Between a fire monitor's elevation swivel and its nozzle the water turns by 90°. This piece makes the turn, moves with the nozzle, and carries it.

Inlet: the swivel's flange, 202 mm across, with a 100 mm passage, four M10 threads on a 178 mm circle at 45°, and its own O-ring groove. The nozzle's axis must lie 99 mm from that face, so that the jet doesn't turn the monitor. Outlet: the nozzle's 165 mm flange, 100 mm bore, four M10 clearance holes on 142 mm at 45°, with a flat gasket. Its face may be up to 120 mm from the swivel's axis.

Flow is 150 L/s of water or foam at up to 1.6 MPa. The jet pushes back with 6.7 kN. Forty a year.

A smooth 100 mm bend with two different flanges is a casting's job, and at forty a year that means sand. A356 in the T6 state is light at the end of the arm.

The centreline radius is 75 mm. With 24 mm of straight at the inlet, that gives the 99 mm asked for. The outlet face stands 108 mm out, which leaves about 14 mm between the two flanges.

Where the pipe is straight, an 8 mm wall carries the pressure with 1.6 × 100 / (2 × 8) = 10 MPa. On the inside of so tight a bend, where the wall lies only 17 to 25 mm from the bend's centre, this grows to 1.6 × (75² − 25²) / (25² − 17²) = 24 MPa. The jet's 6.7 kN at 99 mm adds about 10 MPa in bending. Both are low; the wall is set for sound casting.

One core forms the passage. The square inlet flange tapers from the parting plane for draft, and is spot-faced to 14 mm under the screws. The round one is 18 mm thick for its M10 threads. Both faces are milled.

The part in OpenSCAD (millimetres):

```openscad
// Outlet elbow.

$fn = 128;
eps = 0.01;

WATERWAY = 100;
ELBOW_WALL = 8;
ELBOW_R = 75;
JOINT_PCD = 178;
JOINT_SQUARE = 148;
CAST_FLANGE = 14;
NECK_STRAIGHT = 24;
OUTLET_REACH = NECK_STRAIGHT + ELBOW_R;
OUTLET_LEG = 108;
NOZZLE_FLANGE = 165;
NOZZLE_PCD = 142;

// Children evenly spaced on a circle.
module ring(count, diameter, start = 0)
    for (k = [0 : count - 1])
        rotate([0, 0, start + 360 * k / count])
            translate([diameter / 2, 0, 0])
                children();

// A turned piece from its half section: [diameter, z].
module turned(points)
    rotate_extrude()
        polygon([for (p = points) [p[0] / 2, p[1]]]);

// The elbow's path as a solid pipe, run on past both ends by over.
module swept_pipe(diameter, over = 0) {
    translate([0, 0, -over])
        cylinder(d = diameter, h = NECK_STRAIGHT + over + eps);
    translate([ELBOW_R, 0, NECK_STRAIGHT])
        rotate([90, 0, 180])
            rotate_extrude(angle = 90)
                translate([ELBOW_R, 0])
                    circle(d = diameter);
    translate([ELBOW_R - eps, 0, OUTLET_REACH])
        rotate([0, 90, 0])
            cylinder(d = diameter, h = OUTLET_LEG - ELBOW_R + over + eps);
}

ELBOW_D = WATERWAY + 2 * ELBOW_WALL;

// Places children on the outlet's face, with z back into the elbow.
module outlet_mouth()
    translate([OUTLET_LEG, 0, OUTLET_REACH])
        rotate([0, -90, 0])
            children();

module flange_outline() {
    half = JOINT_SQUARE / 2;
    offset(r = 14) offset(delta = -14)
        polygon([[half + 2, 0], [half, half], [-half, half],
                 [-half - 2, 0], [-half, -half], [half, -half]]);
}

// A square flange on z = 0, with draft both ways from the parting, y = 0.
module cast_flange() {
    half = JOINT_SQUARE / 2;
    fall = 2.4;  // from the parting to the flange's edge
    intersection() {
        linear_extrude(20) flange_outline();
        rotate([90, 0, 90])
            linear_extrude(2 * JOINT_SQUARE, center = true)
                polygon([[-2 * half, -1], [2 * half, -1],
                         [2 * half, CAST_FLANGE + 4 - 2 * fall],
                         [0, CAST_FLANGE + 4],
                         [-2 * half, CAST_FLANGE + 4 - 2 * fall]]);
    }
    turned([[0, 5], [ELBOW_D + 14, 5], [ELBOW_D + 14, CAST_FLANGE],
            [ELBOW_D - 4, CAST_FLANGE + 9], [0, CAST_FLANGE + 9]]);
}

// the screws' seats behind a flange
SPOT_D = 70;
SPOT_H = 6;
SPOT_PCD = 225;

module flange_holes() {
    ring(4, JOINT_PCD, 45)
        translate([0, 0, -eps]) cylinder(d = 11, h = 20 + eps);
    ring(4, SPOT_PCD, 45)
        translate([0, 0, CAST_FLANGE]) cylinder(d = SPOT_D, h = SPOT_H);
}

module outlet_body() {
    swept_pipe(ELBOW_D);
    cast_flange();
    outlet_mouth()
        turned([[0, 0], [NOZZLE_FLANGE, 0], [NOZZLE_FLANGE, 18],
                [ELBOW_D + 12, 20], [ELBOW_D - 4, 28], [0, 28]]);
}

difference() {
    outlet_body();
    swept_pipe(WATERWAY, over = 1);
    flange_holes();
    outlet_mouth()
        ring(4, NOZZLE_PCD, 45)
            translate([0, 0, -eps]) cylinder(d = 10, h = 21 + eps);
}
```
